The latch channel under a tipping tub's nose is screwed to the tub's floor. It needs a second hold, on the tub's front wall, because people lift the whole tub by it. Datum: the line where the plumb outer face of that wall, carried on downward, meets the plane of the channel's top. The wall itself begins 19 mm above the line. The channel is steel, 208 mm wide, and reaches 31 mm ahead of the line. Two M8 screws come forward through the wall 33 mm above the line, 55 mm to either side of the middle. A step in the tub overhangs the wall 45 mm up. The hand lifts with 340 N, 67 mm ahead of the wall. 40,000 a year, outdoors.

If this part took the whole lift alone, it would see 340 N x 67 mm = 23 Nm. Spread over the channel's full 208 mm, 2 mm sheet has 127 mm³ beside the screw holes, so the stress is 180 MPa. Plain S235 bears that, and the floor screws take part of it in truth. Dearer steel would buy nothing.

So it is a simple angle. The 20 mm foot lies on the channel and is welded there, with 11 mm of the channel left in front for the bead. The upright leg lies flat on the wall and ends 41 mm up, 4 mm below the step. Its two 9 mm holes let the screws find their place after welding. The upper corners are rounded to 4 mm.

The strip runs lengthwise through a progressive die, and the part is powder coated with the channel.

The model, in CadQuery:

```python
"""Latch angle. The brief's datum line lies at x = -66, z = 286; the front is towards -x, and z points up."""

import cadquery as cq

SIDES = (-1, 1)
LATCH_T = 2
BEND_R = LATCH_T  # inside radius, one sheet thickness
BOLT_HOLE = 9
SUMP_X = -66  # plumb outer face of the tub's front wall
DECK = 286  # plane of the channel's top
LATCH_HALF = 104
LATCH_CORNER = 4
ANGLE_H, ANGLE_FOOT, WALL_BOLT_Y, WALL_BOLT_Z = 41, 20, 55, 319

OUTER_R = BEND_R + LATCH_T

angle = (
    cq.Workplane("XZ")
    .moveTo(SUMP_X - ANGLE_FOOT, DECK)
    .lineTo(SUMP_X - OUTER_R, DECK)
    .tangentArcPoint((SUMP_X, DECK + OUTER_R), relative=False)
    .lineTo(SUMP_X, DECK + ANGLE_H)
    .lineTo(SUMP_X - LATCH_T, DECK + ANGLE_H)
    .lineTo(SUMP_X - LATCH_T, DECK + OUTER_R)
    .tangentArcPoint((SUMP_X - OUTER_R, DECK + LATCH_T), relative=False)
    .lineTo(SUMP_X - ANGLE_FOOT, DECK + LATCH_T)
    .close()
    .extrude(LATCH_HALF, both=True)
    .edges("|X")
    .edges(">Z")
    .fillet(LATCH_CORNER)
)

bolt_holes = (
    cq.Workplane("YZ", origin=(SUMP_X, 0, 0))
    .pushPoints([(s * WALL_BOLT_Y, WALL_BOLT_Z) for s in SIDES])
    .circle(BOLT_HOLE / 2)
    .extrude(LATCH_T, both=True)
)

result = angle.cut(bolt_holes)
```
